- Closes the top of a reception robot's head and carries its radio aerial.
- It rests on four pillars with M6 threads. Their tops are the height datum. Seen from the middle of the head, they stand at x = ±95 mm, 73.5 mm ahead and 86.5 mm behind.
- A camera band surrounds the pillars: 290 x 367 mm outside, corner radius 50 mm, top edge 7 mm below the datum. The cap must hold the band's upper edge, and hide it.
- Aerial: 40 g, M12 neck 14 mm long, 34 mm flange on a flat seat, clear of the pillars.
- Hands push the head with up to 66 N.
- Indoors, 200 a year, white.

A shallow tray with its rim downward covers pillars and band in one piece. It is thermoformed in white ABS with a 3 mm wall: one simple form pays at 200 a year, where an injection mould of this size would not. The process asks for draft, here 1.5 degrees, and for a rounded top edge, here 8 mm.

The tray is 18 mm high. Its rim reaches 8 mm down over the outside of the band, with 0.5 to 0.7 mm between them for adhesive. The band thus hangs from the cap and goes on with it. A bond line of 0.1 mm would be too tight: at its upper edge the band would have only 0.2 mm to spare over its whole length, and a thermoformed tray of 367 mm comes out up to about 0.5 mm longer or shorter. With 0.5 mm a side it has 1 mm to spare, and still 0.5 mm in the shortest tray. In the longest, the gap at the rim grows to about 1 mm a side. The adhesive is therefore a two-part methacrylate that fills 1 mm, and shims centre the band while it sets.

Four 6.6 mm holes sit over the pillars. Large washers spread the screws' pressure on the plastic. The aerial's 12.5 mm hole is in the left front quarter of the flat top.

The model, in FreeCAD:

```python
"""Tower cap. z = 0 is the floor, 1002 below the pillars' tops; the front is toward -y, and the middle of the head lies at y = 18.5."""

import FreeCAD as App
import Part
from FreeCAD import Vector
from math import radians, sqrt, tan

WALL = 3  # shells, mouldings and sheet panels
DRAFT = 1.5  # degrees
CLEAR = {3: 3.4, 4: 4.5, 5: 5.5, 6: 6.6, 8: 8.5, 12: 12.5, 16: 16.5}  # holes for screws and threaded necks
TOWER_R = 50
HEAD_W = 290
HEAD_FRONT = -165
HEAD_REAR = 202
BAND_TOP = 995
TOWER_CAP_Z = 987
TOWER_TOP = 1005
TOWER_CAP_EDGE = 8
TOWER_CAP_GAP = 0.5  # round the band's upper edge, for adhesive: the formed tray's length varies by 0.5 either way
AERIAL = (-75, -100)
CAP_PILLAR_X = 95
CAP_PILLAR_Y = (-55, 105)


def pair(x, *rest):
    return [(-x, *rest), (x, *rest)]


def drill(shape, holes):
    """Holes (place, diameter) through the wall of the shell."""
    return shape.cut([Part.makeCylinder(d / 2, 20, spot - Vector(0, 0, 10)) for spot, d in holes])


def head_plan(inset, z):
    x = HEAD_W / 2 - inset
    front, rear = HEAD_FRONT + inset, HEAD_REAR - inset
    r = TOWER_R - inset
    m = r * (1 - sqrt(0.5))  # from the sides to the middle of a corner's arc
    points = [
        Vector(x - r, front, z), Vector(x - m, front + m, z), Vector(x, front + r, z),
        Vector(x, rear - r, z), Vector(x - m, rear - m, z), Vector(x - r, rear, z),
        Vector(-x + r, rear, z), Vector(-x + m, rear - m, z), Vector(-x, rear - r, z),
        Vector(-x, front + r, z), Vector(-x + m, front + m, z), Vector(-x + r, front, z),
    ]
    edges = []
    for i in range(0, 12, 3):
        start, middle, end = points[i:i + 3]
        edges.append(Part.Arc(start, middle, end).toShape())
        edges.append(Part.LineSegment(end, points[(i + 3) % 12]).toShape())
    return Part.Wire(edges)


def tower_cap_body(inset, foot):
    """A solid tray, drafted from the height foot up to its rounded top edge."""
    lap = -WALL - TOWER_CAP_GAP - (BAND_TOP - TOWER_CAP_Z) * tan(radians(DRAFT))
    top = TOWER_TOP - inset
    plans = [head_plan(lap + inset + (z - TOWER_CAP_Z) * tan(radians(DRAFT)), z) for z in (foot, top)]
    body = Part.makeLoft(plans, True, True)
    rim = [e for e in body.Edges if e.CenterOfMass.z > top - 0.01]
    return body.makeFillet(TOWER_CAP_EDGE - inset, rim)


def cap_pillars():
    return [p for y in CAP_PILLAR_Y for p in pair(CAP_PILLAR_X, y)]


def tower_cap_holes():
    return [(Vector(x, y, TOWER_TOP), CLEAR[6]) for x, y in cap_pillars()] + [(Vector(*AERIAL, TOWER_TOP), CLEAR[12])]


# the hollow is drawn on 12 past the rim
part = tower_cap_body(0, TOWER_CAP_Z).cut(tower_cap_body(WALL, TOWER_CAP_Z - 12))
part = drill(part, tower_cap_holes())

result = part
Part.show(result)
```
